The flight controller of a drone carries motion sensors and a barometer, and sits on a foam pad among loose leads. It needs a cover.

- Board: 36 x 42 x 1.6 mm, with corners rounded to 2 mm and four 2.4 mm holes at (±14.5, ±17.5) from its centre. Its underside is the datum, z = 0, and must stay free for the foam, a pad of 23 x 38 mm, 3 mm thick, under the board's middle.
- Screws: 2.2 x 6.5 mm tapping, from below.
- Lead sockets face outward on all four sides, with plug axes 1.5 mm above the board. On the 36 mm sides the plugs lie within 9 mm of the middle; on the 42 mm sides within 12 mm.
- Plugs must go in and out with the cover on.
- The hull's dome is close above, so keep it low.
- Loads: handling only. Quantity: 6,000 a year.

A light cover with no load can be a plain ABS moulding with 1.2 mm walls. It is a box open at the bottom, 38.8 x 44.8 mm and 9.5 mm high, which leaves 0.2 mm round the board.

Four bosses hang from the roof and stop 1.6 mm above the rim, so the board sits inside with its underside level with the rim, free for the foam. The screw passes the board and has 4.9 mm left to bite, in a hole 6.4 mm deep. Its head, 4.2 mm wide and 1.8 mm high, stands below the rim, 0.9 mm beside the foam and within the foam's thickness.

Each wall has one notch from the rim up, 5.6 mm high: 19 mm wide on the short sides and 26 mm on the long ones. One notch serves all plugs of a side. Because the notches are open at the rim, the mould needs no slides.

The model, in build123d:

```python
"""Controller case. The flight controller is screwed in from below; leads leave through a notch in each side."""

import math
from build123d import *

DRAFT, BOSS_DRAFT = 1, 0.7
SMALL_PILOT = 1.8
SMALL_BOSS = 4.6
BOARD_T = 1.6
CONTROLLER_SIZE = (36, 42)
CONTROLLER_SCREW = (14.5, 17.5)
CASE_WALL, CASE_H = 1.2, 9.5
X = Vector(1, 0, 0)
Z = Vector(0, 0, 1)


def post(start, way, d, length, draft=0.0):
    """A boss or a hole of diameter d at its start, which widens by the draft."""
    plane = Plane(start, z_dir=way)
    if not draft:
        return Solid.make_cylinder(d / 2, length, plane)
    return Solid.make_cone(d / 2, d / 2 + length * math.tan(math.radians(draft)), length, plane)


def pilot(start, way, d, length):
    """A cored hole for a screw, which narrows as it goes in."""
    return post(start, way, d + 0.05, length, -BOSS_DRAFT)


def block(plane, width, height, length, draft=0.0, radius=0, at=(0, 0)):
    """A rectangle on a plane, drawn out along the plane's normal and narrowing by the draft."""
    shrink = length * math.tan(math.radians(draft))
    wedge = Solid.make_wedge(width, length, height, shrink, shrink, width - shrink, height - shrink)
    if radius:
        wedge = wedge.fillet(radius, [e for e in wedge.edges() if abs((e @ 1 - e @ 0).Y) > length / 2])
    return plane.location * Pos(at[0] - width / 2, at[1] + height / 2) * Rot(90, 0, 0) * wedge


def level(z, way=1):
    """The level plane at a height, looking up or down, with X along x."""
    return Plane((0, 0, z), x_dir=X, z_dir=Z * way)


def four(x, y):
    return [(x, y), (-x, y), (-x, -y), (x, -y)]


CASE_SIZE = [v + 2 * CASE_WALL + 0.4 for v in CONTROLLER_SIZE]


def case_body():
    return block(level(0), *CASE_SIZE, CASE_H, DRAFT, 3.4)


with BuildPart() as part:
    add(case_body())
    add(block(level(0), *(v - 2 * CASE_WALL for v in CASE_SIZE), CASE_H - CASE_WALL, DRAFT, 2.2), mode=Mode.SUBTRACT)
    add([post((x, y, BOARD_T), Z, SMALL_BOSS - 0.4, CASE_H - BOARD_T - 0.5, DRAFT) for x, y in four(*CONTROLLER_SCREW)])
    add([pilot((x, y, BOARD_T), Z, SMALL_PILOT, 6.4) for x, y in four(*CONTROLLER_SCREW)], mode=Mode.SUBTRACT)
    add([block(level(0), 50, 26, 5.6, 3), block(level(0), 19, 54, 5.6, 3)], mode=Mode.SUBTRACT)

result = part.part
```
